- Housing for the lower shaft bearing of a vacuum pump. The bearing must be free to slide endwise as the shaft warms, while a spring pushes it down.
- Datum: underside of an aluminium bearing plate, z = 0, up positive.
- Plate: bore Ø53 from z = 0 to 14; three M4 threads, 10 mm deep, on Ø64. Breather holes leave a clear Ø82 on its underside.
- Bearing: outer ring Ø47, steel, from z = -6 to 8. It goes in from below.
- Wave spring on top of the bearing: Ø46.2 outside, Ø39 inside, 3.3 mm high as fitted, 530 N.
- Shaft: Ø24 above the bearing, 18,000 rpm.
- Oil runs over the plate's top at z = 14 towards the shaft, and has to go down through the bearing.
- Everything here may warm by 60 K.
- One per pump, 500 pumps a year.

A sliding bearing needs a seat that keeps its size. I allow 0.03 mm of play, with a bore of Ø47.03. In aluminium, 60 K would add 47 × 60 × 11×10⁻⁶ = 0.03 mm and double it. Steel grows with the bearing's ring and resists fretting, so the cup is turned from 42CrMo4 bought hardened and tempered.

The bore runs up to a lip at z = 11.3, which leaves the spring its 3.3 mm above the bearing. The lip is 2.7 mm thick. The spring presses about 2.2 mm inside its root, which, spread evenly, bends it to only 530 / (π × 47) × 2.2 × 6 / 2.7² = 6.5 MPa.

The lip's Ø38 eye is just smaller than the spring, so it supports the spring's full width, and it leaves 7 mm round the shaft for oil. The cup's top lies level with the plate's, so oil isn't dammed.

The Ø52.98 spigot centres the cup in the plate. A Ø74 flange, 7 mm thick, takes three M4 screws and stays clear of the breather holes. The spring pushes the flange against the plate, not off it.

The model, in CadQuery:

```python
"""Spring retainer. A steel cup that the lower bearing slides in. The wave spring under its lip pulls the shaft down, against the gas."""

import cadquery as cq

LOWER_BEARING = (17, 47, 14, 8.7, 10)
Z_LOWER = 52
BEARING_FLOAT = 0.03
Z_BEARING_PLATE = 58
BEARING_SEAT_H = 14
RETAINER_SCREWS = (32, 3, 30)
WAVE_H = 3.3
RETAINER_D = 74
RETAINER_SPIGOT_D = 53
RETAINER_BORE = 38
RETAINER_T = 7
METRIC = {3: (0.5, 3.4, 5.5, 2.5, 6.5), 4: (0.7, 4.5, 7, 3, 8), 5: (0.8, 5.5, 8.5, 4, 9), 6: (1, 6.6, 10, 5, 11), 8: (1.25, 9, 13, 6, 15)}


lip, seat = Z_LOWER + LOWER_BEARING[2] + WAVE_H - Z_BEARING_PLATE, (LOWER_BEARING[1] + BEARING_FLOAT) / 2
eye, spigot, rim, top = RETAINER_BORE / 2, RETAINER_SPIGOT_D / 2 - 0.01, RETAINER_D / 2, BEARING_SEAT_H
radius, count, first = RETAINER_SCREWS

retainer = (
    cq.Workplane("XZ")
    .polyline([
        (seat + 0.5, -RETAINER_T), (rim, -RETAINER_T), (rim, 0), (spigot, 0), (spigot, top - 0.5), (spigot - 0.5, top), (eye, top), (eye, lip), (seat, lip), (seat, 0.5 - RETAINER_T)])
    .close()
    .revolve(360, (0, 0, 0), (0, 1, 0))
    .copyWorkplane(cq.Workplane("XY"))
    .polarArray(radius, first, 360, count)
    .hole(METRIC[4][1], RETAINER_T)
)

result = retainer
```
